- Ties both ends of an open toothed belt to a carriage, and trips a photocell at the end of travel.
- Datum: x from the beam's middle, y along the travel, z from the belt's mid-height, in mm.
- Belt: HTD 3M, 9 wide. Its pitch line is at x = 7.64, teeth toward the middle. The return run, at x = −7.64, must pass freely.
- Carriage plate: face at x = 28. Two 3 × 16 wood screws come through its 6 mm at y = −3 and 9, z = 0.
- Photocell: 5 mm slot centred on x = 0, top at z = −7.5, light beam at z = −10, slot's floor at z = −14. The clamp travels over it.
- A cover lies above, at z = 11.5.
- Belt pull: 43 N at most.
- 60 a year.

A slot with the belt's own tooth shape holds it without clamping screws, but at 3 mm pitch it is awkward to mill. Sintered nylon brings it ready made, together with the flag.

The slot runs the full 32 mm length, with ten teeth, five for each belt end. At 43 N each tooth bears less than 9 N. It is open at the top, so the belt ends are pressed in from above, and its floor at z = −4.5 sets their height.

The body reaches from the carriage plate to x = −1. The return run's teeth pass about 5 mm away. Its underside at z = −7 clears the photocell by 0.5 mm, and its top at z = 6 stays 5.5 mm under the cover.

Below it hangs a flag, 2 mm thick and 10 mm wide, down to z = −12.5. It cuts the light beam with 1.5 mm of room on each side. The screws cut their own thread in 2.3 mm holes, which end 6.5 mm short of the belt.

The part in build123d (millimetres):

```python
"""Y belt clamp. Its origin lies on the beam's middle, at the height of the belt's."""

import math
from build123d import *

UP = (0, 0, 1)
RIGHT = (1, 0, 0)
BELT_PITCH, BELT_W, BELT_BACK, BELT_LAND, BELT_TOOTH = 3, 9, 0.8, 0.45, 1.5
MOTOR_TEETH = 16
BELT_HEIGHT = 17
PULLEY_R = MOTOR_TEETH * BELT_PITCH / (2 * math.pi)
GUIDE = {9: (6.5, 20, 3.5, 10, 20, 39.9, (16, 15), 3), 12: (8, 25, 4.5, 13, 27, 34.7, (15, 20), 3.5), 15: (10, 40, 4.5, 16, 32, 58.8, (25, 25), 4)}
CELL_BASE = 3
X_BEAM_TOP = 385
SADDLE_Z = X_BEAM_TOP + GUIDE[15][3]
SADDLE_T = 12
Y_BEAM_W = 30
Y_BEAM_H = 40
Y_BEAM_Z = SADDLE_Z + SADDLE_T
Y_BEAM_TOP = Y_BEAM_Z + Y_BEAM_H
Y_BELT_Z = Y_BEAM_TOP + BELT_HEIGHT
Y_CLAMP, Y_CLAMP_L, Y_CLAMP_SCREWS = 232, 32, (229, 241)
CHEEK_X = Y_BEAM_W / 2 + GUIDE[12][3]


def facing(way, level, points):
    """Places on the face that looks along way and lies at level; a point gives the two other coordinates."""
    k = [abs(c) for c in way].index(1)
    return [Plane((*p[:k], level, *p[k:]), z_dir=way).location for p in points]


def grid(pitch, count, centre=(0, 0)):
    return [(centre[0] + (i - (count[0] - 1) / 2) * pitch[0], centre[1] + (j - (count[1] - 1) / 2) * pitch[1]) for i in range(count[0]) for j in range(count[1])]


def turned(*points):
    """The solid that a profile of radii and heights sweeps about z."""
    return Solid.revolve(Face(Wire.make_polygon([(r, 0, z) for r, z in dict.fromkeys(points)])), 360, Axis.Z)


def cut(places, *steps):
    """Cuts a round hole at each place; a step is a diameter and its depth under the face."""
    with Locations(*places):
        add(turned((0, 0), *[(d / 2, -z) for d, z in steps], (0, -steps[-1][1])), mode=Mode.SUBTRACT)


def drill(places, d, depth, lead_in=0):
    cut(places, (d + 2 * lead_in, 0), (d, lead_in), (d, depth))


def pad(x0, x1, y0, y1, z0, z1, mode=Mode.ADD):
    with Locations((min(x0, x1), min(y0, y1), min(z0, z1))):
        Box(abs(x1 - x0), abs(y1 - y0), abs(z1 - z0), align=Align.MIN, mode=mode)


def span(u0, u1, v0, v1, r=0, mode=Mode.ADD):
    """A rectangle of a sketch, between its edges."""
    with Locations(((u0 + u1) / 2, (v0 + v1) / 2)):
        RectangleRounded(u1 - u0, v1 - v0, r, mode=mode) if r else Rectangle(u1 - u0, v1 - v0, mode=mode)


def belt_slot(length):
    """The toothed slot that grips a belt: its pitch line is the x axis, its teeth point to +y."""
    with BuildSketch() as slot:
        span(-length / 2, length / 2, -BELT_BACK, BELT_LAND)
        with Locations(*grid((BELT_PITCH, 0), (int(length / BELT_PITCH / 2) * 2, 1), (0, BELT_LAND))):
            Polygon((-1, 0), (1, 0), (0.6, BELT_TOOTH - BELT_LAND + 0.1), (-0.6, BELT_TOOTH - BELT_LAND + 0.1), align=None)
    return slot.sketch


with BuildPart() as clamp:
    pad(-1, CHEEK_X, -Y_CLAMP_L / 2, Y_CLAMP_L / 2, -7, 6)
    pad(-1, 1, -5, 5, Y_BEAM_TOP + CELL_BASE + 1.5 - Y_BELT_Z, -7)
    extrude(Location((PULLEY_R, 0, -BELT_W / 2), (0, 0, 90)) * belt_slot(Y_CLAMP_L + 0.5), amount=12, dir=UP, mode=Mode.SUBTRACT)
    drill(facing(RIGHT, CHEEK_X, [(y - Y_CLAMP, 0) for y in Y_CLAMP_SCREWS]), 2.3, 13)

result = clamp.part
```
